Before a cooler's nuts are tight, it can tip off its processor. Design the latch that a finger swings under a catch on the socket to prevent this, with no more than 15 N.

The datum lies on the latch's turning line, which runs along y; x points outward, y to the cooler's middle, z up. A plastic retainer guides the latch between y = −2.9 and 3.8, in a channel 1.8 mm wide, and has a slot 3.1 mm above the line for a free end that stops at y = −1.4. The retainer's detent works on a leg at y = 7.1 and pushes it 1.1 mm aside in passing; leg and free end should pinch it with 8 N. Under the retainer lies the cooler's base frame, from z = −0.8 down to −5.3; the latch passes it in an open notch, which begins at y = −2.2 and reaches from x = −4.8 to 4.8.

A nut 8.3 mm thick stands at x = 7.5 and may rise to z = 19.4. The catch lies beyond y = −6, reaches out to x = 3, and has its underside at z = −9.3. The latch swings 35° and must then clear it. It bears 12 N. Quantity: 60,000 a year.

One wire can be loop, axle, spring and hook. It is 301 spring steel, 1.5 mm thick, bent on a CNC former with six bends. Five have an inside radius of 2.25 mm, which is 1.5 times the wire; one corner of the loop is wider.

From its free end, the wire rises into a finger loop, 13.2 mm wide once seated, whose legs pass on both sides of the nut and whose bar lies at x = 16, z = 19.5, outward of it. It returns along the turning line and drops to the hook, whose tip reaches y = −7.8, so 1.8 mm lies under the catch. At a depth of 10.8 mm, 35° moves the tip 10.8 × sin 35° = 6.2 mm aside, clear of the catch.

With 12 N at the tip and a lever of 5.6 mm, the hook sees about 200 MPa. The pinch loads the wire harder: 8 N on a lever of 23 mm make about 550 MPa in the loop's bar. While the leg springs over the detent, the loop is spread by 3.1 mm instead of 2, which makes 12.4 N and about 860 MPa; spring-hard 301 yields above 1,000 MPa. The model shows the free wire. Formed to its seated shape, it would lie in the retainer without any pinch, so the leg next to the free end leans 2 mm inward: the loop narrows from 13.2 mm at its bar to 11.2 mm at the free end, and the retainer spreads it again. A bar 2 mm shorter would pinch too, but the leg has only 1.2 mm of air beside the nut.

The model, in CadQuery:

```python
"""Left spring wire in its free shape. Here x points inward, against the brief's datum, so the loop lies at x = -16."""

import math
import cadquery as cq

WIRE_D = 1.5
WIRE_R = 3
STUB_Y = -1.4
STUB_Z = 3.1
LOOP_X, LOOP_Z, LOOP_YS, LOOP_R = 16, 19.5, (-6.1, 7.1), 5.5
LOOP_PINCH = 2  # the free end is formed so much further in than it sits, and presses with 8 N
HOOK = ((-7, 0), (-2.2, -10.2), (-7.8, -10.8))  # goes under the LGA4189 bolster's anti-tilt catch


def bent(points, radii, diameter):
    """Round stock along a line of points, with a bend of the given radius at each inner one."""
    points = [cq.Vector(*p) for p in points]
    path = []
    at = points[0]
    for before, corner, after, radius in zip(points, points[1:], points[2:], radii):
        come, go = (corner - before).normalized(), (after - corner).normalized()
        reach = radius * math.tan(come.getAngle(go) / 2)
        start, end = corner - come * reach, corner + go * reach
        path.append(cq.Edge.makeLine(at, start))
        path.append(cq.Edge.makeTangentArc(start, come, end))
        at = end
    path.append(cq.Edge.makeLine(at, points[-1]))
    return (
        cq.Workplane(cq.Plane(origin=points[0], normal=points[1] - points[0]))
        .circle(diameter / 2)
        .sweep(cq.Wire.assembleEdges(path))
    )


def wire_line(hand):
    """Points and bend radii from the stub, round the finger loop and along the axle to the hook."""
    front, rear = LOOP_YS
    points = [(0, STUB_Y + LOOP_PINCH, STUB_Z), (0, front + LOOP_PINCH, STUB_Z), (hand * LOOP_X, front, LOOP_Z), (hand * LOOP_X, rear, LOOP_Z), (0, rear, 0), *[(0, y, z) for y, z in HOOK]]
    return points, [WIRE_R, LOOP_R, WIRE_R, WIRE_R, WIRE_R, WIRE_R]


hand = -1

result = bent(*wire_line(hand), WIRE_D)
```
